Joins a radiator's header pipe to a valve on a transformer tank. Datum: centre of the valve's face.

- The valve face is flat, vertical and 150 mm square, with an 80 mm bore. Four M16 studs stand on a 160 mm circle, 113.1 mm apart both ways, and take up to 20 mm of thickness.
- The pipe, square to the face and on its centre, is 88.9 mm outside with a 6 mm wall.
- A rubber ring, 94 mm bore, 106 mm outside and 4 mm thick, seals the joint. It needs 10 to 25% squeeze and must not fall out while the radiator is offered up.
- The pipe brings 5.35 kN downwards, acting 750 mm from the face.
- Hot oil at 0.1 MPa, tested at 0.2 MPa.

Quantity: 4,000 a year.

The load gives 5,350 × 750 = 4.0 kN·m at the face. Two studs over 113 mm between rows take 17.7 kN each, or 113 MPa on 157 mm². I use S235 plate, which welds readily to the pipe, cut to 150 mm square with four 18 mm holes.

At 18 mm thick there is room for a step 8 mm deep behind and a ring groove 3.2 mm deep in front, with 6.8 mm of depth between their floors. The step is turned to 90 mm, which leaves play round the pipe and centres it for welding. The 83 mm bore is wider than the pipe's own, so it does not throttle the oil, and it exposes the pipe's end for a sealing weld.

The groove's inner wall is 96 mm across. The ring stretches 2% over it and stays put on a vertical face. The 3.2 mm depth squeezes the ring 20% while the flange bolts down steel to steel.

The part in OpenSCAD (millimetres):

```openscad
// Flange.

$fn = 192;

flange = 150;
flange_t = 18;
flange_r = 10;
bolt_circle = 160;
bolt_hole = 18;
bore = 83;
socket_d = 90;
socket_depth = 8;
bolt_square = bolt_circle / sqrt(2);
groove_d = 115;
groove_bore = 96;
groove_depth = 3.2;  // bolts down on the valve's steel, with the ring squeezed 20%
eps = 0.01;

// The plate with its bolt holes and, if given, its bore.
module square_plate(thickness, bore = 0) {
    linear_extrude(thickness)
        difference() {
            offset(r = flange_r)
                square(flange - 2 * flange_r, center = true);
            for (x = [-1, 1], y = [-1, 1])
                translate([x, y] * bolt_square / 2)
                    circle(d = bolt_hole);
            if (bore > 0)
                circle(d = bore);
        }
}

difference() {
    square_plate(flange_t, bore);

    // step that seats the pipe
    translate([0, 0, flange_t - socket_depth])
        cylinder(d = socket_d, h = socket_depth + eps);

    // gasket groove; the land inside it bears on the valve's face
    translate([0, 0, -eps])
        linear_extrude(groove_depth + eps)
            difference() {
                circle(d = groove_d);
                circle(d = groove_bore);
            }
}
```
